Outer wall of the left thigh, two a year. x runs outward from the leg's middle plane, y back, z up from the hip roll axis.

- Hip tongue: face at x = 20, four M5 threads at z = -158.5, y = ±11 and ±26. It ends at z = -165; the ring above it has its underside at z = -152.
- Knee drive: axis at y 0, z -234, motor outward, front face at x = 20. It is 137 mm over twelve ribs, has a 111 mm centring bore, and six M5 screws on a 128 mm circle come through it, one of them straight above the axis. Its 104 mm lock ring turns as far in as x = 18.2; a crank sweeps inside x = 11.5.
- Knee bearing: 26 x 12 mm at y 22, z -368.
- Inner frame: its rear bridge meets you at x = 12, with three M5 screws and two 6 mm dowels on a 124 mm circle about the drive's axis: the screws straight back and 60° above and below that, the dowels 45° above and below. Its front bridge fills y -80 to -28 above z = -218, up to x = 19.8, but stays outside a 138 mm circle about the drive's axis.
- Outer cover: four M3 screws from outside, at y ±31, z -167; y -26, z -318; and y 16, z -322.
- Folded shank: a 59 mm radius about y 96.2, z -324.9.

Peak loads: 320 N m from the drive, 6.3 kN at the knee bearing.

The drive is wider than most of the thigh, so the wall has to carry the knee's load past it. I mill it from 7075-T6 plate, with a wall 12 mm thick to match the knee bearing.

The drive sits in a pocket with an 8 mm floor, from x = 12 to 20. A 106 mm opening clears the lock ring by 1 mm, and a raised rim of 110.97 mm centres the drive. Beside the opening the floor leaves two strips of 19.5 × 8 mm. Less one 5 mm hole that is 272 mm², so 6.3 kN gives 23 MPa. The wall's middle lies 10 mm outside the floor's, which adds up to 63 N m of bending: 174 MPa if the strips take it alone, 197 MPa in all. 7075-T6 plate yields at about 470 MPa, so they hold.

Where the front bridge passes, the floor must stop at 137 mm diameter, and a round pocket of 137.6 would cut it loose. At the top and front the pocket therefore follows the drive's ribs, and the lands between them join floor and wall.

The back edge is hollowed to 59.6 mm radius for the folded shank. The knee seat is finished in line with the inner frame's.

The model, in CadQuery:

```python
"""Left thigh plate. The outer wall; the knee drive stands on a pilot in its pocket. The pocket's floor reaches into the thigh, and is one with the wall
all round, beside the front bridge by the lands between the drive's ribs: it carries the knee's bearing past the drive."""

import math
import cadquery as cq

PITCH = {3: 0.5}  # ISO 261 coarse threads
CLEAR = {5: 5.5}  # ISO 273 medium holes
SINK = {5: 9.5}  # counterbores
TIGHT = 0.03
SLIP = 0.03
LEAD = 0.4
PROUD = 2

CASE_D = 126
BOLT_D = 128  # circle of the case screws
LUG_R = 4.5
ROLLER_D = 116  # outside of the crossed roller bearing
SIX_ODD = tuple(range(30, 360, 60))
THIGH_TOP, TONGUE, THIGH_IN, THIGH_OUT = -152, -165, 20, 32  # underside of the head ring and of its tongue; faces of the side walls
THIGH_SCREWS = [(y, -158.5) for y in (-26, -11, 11, 26)]
KNEE_DRIVE, KNEE_FACE, KNEE_FLOOR, BULGE = (0, -234), 18, 12, 72.5
POCKET_PLAY, POCKET_LANDS = 0.3, (60, 90, 120, 150, 180)  # round the knee drive; over these angles the wall reaches in between its ribs
KNEE = (22, -368)
KNEE_RANGE = 135
OUTER_COVER_SCREWS = [(-31, -167), (31, -167), (-26, -318), (16, -322)]
ANKLE_DRIVES = (-451, -567)
SHANK_RING = 59


def polar(d, angles, centre=(0, 0)):
    return [(centre[0] + d / 2 * math.cos(math.radians(a)), centre[1] + d / 2 * math.sin(math.radians(a))) for a in angles]


def discs(d, spots, start, end):
    """Round bars along x."""
    return cq.Workplane("YZ", origin=(start, 0, 0)).pushPoints(spots).circle(d / 2).extrude(end - start)


def oblong(y0, z0, y1, z1):
    """A block as thick as the pocket's floor."""
    return (cq.Workplane("YZ", origin=(KNEE_FLOOR, 0, 0))
            .moveTo((y0 + y1) / 2, (z0 + z1) / 2).rect(y1 - y0, z1 - z0).extrude(THIGH_IN - KNEE_FLOOR))


def belt(x, *circles):
    """The outline, at x, of a belt that runs anticlockwise round circles (y, z, radius): a negative radius is a hollow."""
    normals = [math.degrees(math.atan2(b[1] - a[1], b[0] - a[0]) - math.acos(round((a[2] - b[2]) / math.dist(a[:2], b[:2]), 10)))
               for a, b in zip(circles, circles[1:] + circles[:1])]
    on = lambda c, angle: polar(2 * c[2], [angle], c)[0]
    last = on(circles[0], normals[-1])
    wire = cq.Workplane("YZ", origin=(x, 0, 0)).moveTo(*last)
    for k, c in enumerate(circles):
        start, end = normals[k - 1], normals[k]
        if math.dist(last, on(c, start)) > 1e-4:
            wire = wire.lineTo(*on(c, start))
        middle = start + (end - start) % 360 / 2 if c[2] > 0 else start - (start - end) % 360 / 2
        last = on(c, end)
        wire = wire.threePointArc(on(c, middle), last)
    return wire.close()


def turn(point, centre, angle):
    """A point of a side view, turned about a centre."""
    return polar(2 * math.dist(point, centre), [math.degrees(math.atan2(point[1] - centre[1], point[0] - centre[0])) + angle], centre)[0]


FOLDED_SHANK = (*turn((0, ANKLE_DRIVES[0]), KNEE, KNEE_RANGE), -SHANK_RING - 0.6)
BRIDGE_SCREWS, BRIDGE_DOWELS = polar(124, (-60, 0, 60), KNEE_DRIVE), polar(124, (-45, 45), KNEE_DRIVE)
FRONT_BRIDGE = (-80, -218, -28, TONGUE - 0.3)


def thigh_face(x):
    """The thigh from the side: a neck, the bulge round the knee drive, and a hollow behind for the folded shank."""
    return belt(x, (-33, THIGH_TOP - 3, 3), (-46, -164.5, -10), (*KNEE_DRIVE, BULGE), (-12, -374, 14), (*KNEE, 22),
                FOLDED_SHANK, (*KNEE_DRIVE, BULGE), (46, -164.5, -10), (33, THIGH_TOP - 3, 3))


def knee_pocket(x):
    """Round, but for the top and the front, where it follows the drive's ribs."""
    r, far, rib, root = CASE_D / 2 + POCKET_PLAY, BOLT_D / 2, LUG_R + POCKET_PLAY, 5
    aside = math.degrees(math.acos((far ** 2 + (r + root) ** 2 - (rib + root) ** 2) / (2 * far * (r + root))))
    lugs = [(*spot, rib) for spot in polar(BOLT_D, POCKET_LANDS, KNEE_DRIVE)]
    circles = [(*KNEE_DRIVE, far + rib), lugs[0]]
    for a, b, lug in zip(POCKET_LANDS, POCKET_LANDS[1:], lugs[1:]):
        before, after = polar(2 * (r + root), (a + aside, b - aside), KNEE_DRIVE)
        circles += [(*before, -root), (*KNEE_DRIVE, r), (*after, -root), lug]
    return belt(x, *circles)


pilot, (y0, z0, y1, z1) = ROLLER_D - 5 - SLIP, FRONT_BRIDGE
thickness = THIGH_OUT - THIGH_IN

wall = thigh_face(THIGH_IN).extrude(thickness).cut(knee_pocket(THIGH_IN).extrude(thickness))

floor = (
    thigh_face(KNEE_FLOOR).extrude(THIGH_IN - KNEE_FLOOR)
    .intersect(discs(150, [KNEE_DRIVE], KNEE_FLOOR, THIGH_IN).union(oblong(y1 + 1, KNEE_DRIVE[1], 80, z1)))
    .cut(oblong(y0, z0 - 1, y1 + 1, 0).cut(discs(137, [KNEE_DRIVE], KNEE_FLOOR, THIGH_IN)))
    .cut(oblong(-80, z1, 80, 0))
)

spigot = discs(pilot, [KNEE_DRIVE], KNEE_FACE + PROUD, KNEE_FACE + PROUD + 2.5).faces(">X").chamfer(LEAD)

plate = (
    wall.union(floor).union(spigot)
    .cut(discs(106, [KNEE_DRIVE], KNEE_FLOOR, THIGH_OUT))
    .cut(discs(5, polar(BOLT_D, SIX_ODD, KNEE_DRIVE), KNEE_FLOOR, THIGH_IN))
    .cut(discs(5, BRIDGE_SCREWS, KNEE_FLOOR, THIGH_IN))
    .cut(discs(6 - TIGHT, BRIDGE_DOWELS, KNEE_FLOOR, THIGH_IN))
)

# the knee's bearing seat, with a lead-in at its mouth
plate = (
    plate.copyWorkplane(cq.Workplane("ZY", origin=(THIGH_IN, *KNEE)))
    .pushPoints([(0, 0)]).cskHole(26 - TIGHT, 26 - TIGHT + 2 * LEAD, 90)
)

# counterbored screws to the head ring, and blind threads, drilled three pitches deeper
result = (
    plate.copyWorkplane(cq.Workplane("YZ", origin=(THIGH_OUT, 0, 0)))
    .pushPoints(THIGH_SCREWS).cboreHole(CLEAR[5], SINK[5], thickness - 6.5, thickness)
    .pushPoints(OUTER_COVER_SCREWS).cboreHole(3 - PITCH[3], 3, 7, 7 + 3 * PITCH[3])
)
```
